A 12.1 kg battery drops into a spraying drone between two rails and must be steered, carried and latched at both sides; 80,000 identical side pieces are needed a year. With x outward from the drone's middle and z up from the floor (mm), the battery's flank leans in from x 131 at the top to x 128 at its underside, z 428, two ribs on its flank, 44.7 mm apart at z 655 and 46 mm at their foot, z 590, straddle the piece, and the rail's inner face is at x 160, with M4 threads at z 582 and 606 and its top at about z 626. A sprung tooth 16 mm wide comes down on each side and must catch under an edge at x 143.5, z 675, reaching 5 mm outward. Each side bears 119 N down in a hard landing and 178 N up if the drone tips over.

Steering, carrying and latching all happen along one upright line, so a single moulding in PA6-GF30 does the three jobs.

The guiding face is 44 mm wide and stands at x 133, at least 2 mm clear of the battery's flank. Behind it the body is cored from the rail side into rows of pockets, leaving a 3 mm face and thin ribs across the 27 mm depth.

At the foot, a ledge 4 mm thick stands out 20 mm, about 15 of them under the battery. With 119 N at its very tip it sees 23 MPa. The weight then goes into a peg that lies on top of the rail, so the two M4 screws mainly hold the guide against it.

A bridge on top takes the tooth. Its window is 21 mm wide for a 16 mm tooth, and its bar is 4.5 mm high. The posts beside the window are under 3 mm wide and bend with the bar, so its ends count as hinged. Counting only the 5 mm that the tooth covers, 178 N at mid-span gives 55 MPa, about half of what moist PA6-GF30 bears. But the melt comes up both posts and welds in mid-bar, where only about half that strength is left, some 55 MPa. Spread over the tooth's 16 mm, the load bends the bar with 89 × (10.5 − 4) = 579 N mm, which gives 34 MPa, so the weld should hold; a pull on moist first mouldings must confirm it. The mould halves meet flat in this window and at 3° round the space before it, which avoids a slide.

CAD program (build123d, mm):

```python
"""Battery guide. x from the face that guides the battery out to the rail. A peg lies on the rail, a ledge carries the battery, and a bridge on top takes its catch."""

import math
from build123d import *

DRAFT = 1
SHUT_OFF = 3  # lean of the edges at which one half of a mould shuts on the other
CORNER, RIB_ROOT = 1.2, 0.8  # inside corners of mouldings
RAIL_SLOPE, RAIL_LEVEL = 11, 561
RAIL_X = 173
RAIL_W = 26
RIM = 30
GUIDE_Y, GUIDE_W, GUIDE_X, GUIDE_FROM, GUIDE_TO, GUIDE_SCREWS = -177, 44, 133, 424, 655, (582, 606)
BATTERY_FLOOR = 428
STRIKER_X, STRIKER_L, STRIKER_Z, STRIKER_WAY, STRIKER_BAR = 143.5, 12, 675, 21, 4.5  # the bridge on each guide; x and z of the edge that is caught
ADD = Mode.ADD
CUT = Mode.SUBTRACT
X, Y, Z = Vector(1, 0, 0), Vector(0, 1, 0), Vector(0, 0, 1)


def tan(degrees):
    return math.tan(math.radians(degrees))


def point(frame, *p):
    return (frame * Pos(Vector(*p))).position


def way(frame, *v):
    return point(frame, *v) - frame.position


def axes(origin, z, x=None):
    z = Vector(z).normalized()
    return Plane(Vector(origin), x_dir=None if x is None else Vector(x) - z * z.dot(Vector(x)), z_dir=z).location


def end_on(x):
    """A sketch's x and y lie along y and z; it is padded toward +x."""
    return axes((x, 0, 0), X, Y)


def outline(points, radius=0):
    """A polygon with round corners; a third number is that corner's own radius."""
    with BuildSketch() as sketch:
        Polygon(*[tuple(p)[:2] for p in points], align=None)
        for p in points:
            if r := (p[2] if len(p) > 2 else radius):
                fillet(sketch.vertices().sort_by_distance((p[0], p[1], 0))[0], r)
    return sketch.face()


def oblong(x0, x1, y0, y1, radius=0):
    return outline([(x0, y0), (x1, y0), (x1, y1), (x0, y1)], radius)


def prism(face, on, height, draft=0):
    """The sketch drawn from the plane "on" up or down, narrowing by the draft."""
    solid = Solid.extrude(face, Z * abs(height))
    if draft:
        solid = solid.draft([f for f in solid.faces() if abs(f.normal_at().Z) < 0.5], Plane.XY, draft)
    return on * (solid if height > 0 else solid.mirror(Plane.XY))


def pad(face, on, height, draft=DRAFT, mode=ADD, both=False):
    solid = prism(face, on, height, draft)
    add(solid + prism(face, on, -height, draft) if both else solid, mode=mode)


def rod(at, along, d, length, draft=0):
    plane = Plane(Vector(at), z_dir=Vector(along))
    return Solid.make_cone(d / 2, d / 2 - length * tan(draft), length, plane) if draft else Solid.make_cylinder(d / 2, length, plane)


def post(at, along, d, length, draft=0, mode=ADD):
    add(rod(at, along, d, length, draft), mode=mode)


def crease_normals(part):
    """The edges at which two faces meet at an angle, each with the normals of these."""
    normals = {}
    for face in part.faces():
        for edge in face.edges().filter_by(lambda e: e.length > 0.001):
            normals.setdefault(edge, []).append(face.normal_at(edge @ 0.5))
    return {edge: pair for edge, pair in normals.items() if pair[0].get_angle(pair[-1]) > 20}


def inside_corners(part):
    body = part.solid()
    return ShapeList(edge for edge, (a, b) in crease_normals(part).items() if body.is_inside(edge @ 0.5 + (a - b) * 0.05))


def on_facet(facet, x=None, y=None, z=None):
    """The point of a facet with two given coordinates, and the facet's normal."""
    at, normal = Vector(facet[0]), Vector(facet[1]).normalized()
    free = X if x is None else Y if y is None else Z
    start = Vector(x or 0, y or 0, z or 0)
    return start + free * ((at - start).dot(normal) / free.dot(normal)), normal


BODY = Pos(0, 0, RAIL_LEVEL) * Rot(-RAIL_SLOPE, 0, 0)


def striker_front():
    """The room before a guide's bridge, into which the catch comes down."""
    half = STRIKER_WAY / 2 + 3.5
    return prism(oblong(-half, half, GUIDE_TO + 0.5, STRIKER_Z + 60), end_on(0), STRIKER_X - GUIDE_X, SHUT_OFF)


holes = True

deep, half = RAIL_X - RAIL_W / 2 - GUIDE_X, GUIDE_W / 2
rows = 8
pitch = (GUIDE_TO - GUIDE_FROM - 3) / rows
peg = on_facet((point(BODY, 0, 0, RIM + 4), way(BODY, Z)), x=0, y=GUIDE_Y)[0].Z
with BuildPart() as guide:
    pad(oblong(-half, half, GUIDE_FROM, GUIDE_TO, 3), end_on(0), deep, 0.6)
    add([prism(oblong(k * 0.8, k * (half - 2.3), GUIDE_FROM + 2.3 + pitch * row, GUIDE_FROM + 0.7 + pitch * (row + 1), 1.6), end_on(deep), 3 - deep, 0.6)
         for k in (1, -1) for row in range(rows)], mode=CUT)
    fillet(inside_corners(guide), RIB_ROOT)
    pad(oblong(3 - half, half - 3, GUIDE_FROM, BATTERY_FLOOR + 0.05), end_on(0), -20, 0.5)
    fillet(inside_corners(guide).sort_by(Axis.Z)[-1], CORNER)
    lip, wide = STRIKER_X - GUIDE_X, striker_front().bounding_box().max.Y
    pad(oblong(-wide, wide, GUIDE_TO - 2, STRIKER_Z + STRIKER_BAR + lip * tan(SHUT_OFF)), end_on(0), lip + STRIKER_L, SHUT_OFF)
    add(striker_front(), mode=CUT)
    pad(oblong(-STRIKER_WAY / 2, STRIKER_WAY / 2, GUIDE_TO + 0.5 + lip * tan(SHUT_OFF), STRIKER_Z, CORNER), end_on(lip), STRIKER_L, -0.6, CUT)
    post((3, 0, peg), X, 8.4, deep + 9, 0.5)
    post((0, 0, peg), X, 4.5, deep + 9, 0.5, CUT)
    for z in GUIDE_SCREWS:
        post((3, 0, z), X, 13.5, deep - 3, 0.6)
        post((0, 0, z), X, 9.5, deep - 4, 0.6, CUT)
        if holes:
            post((deep - 4, 0, z), X, 4.5, 4, mode=CUT)

result = guide.part
```
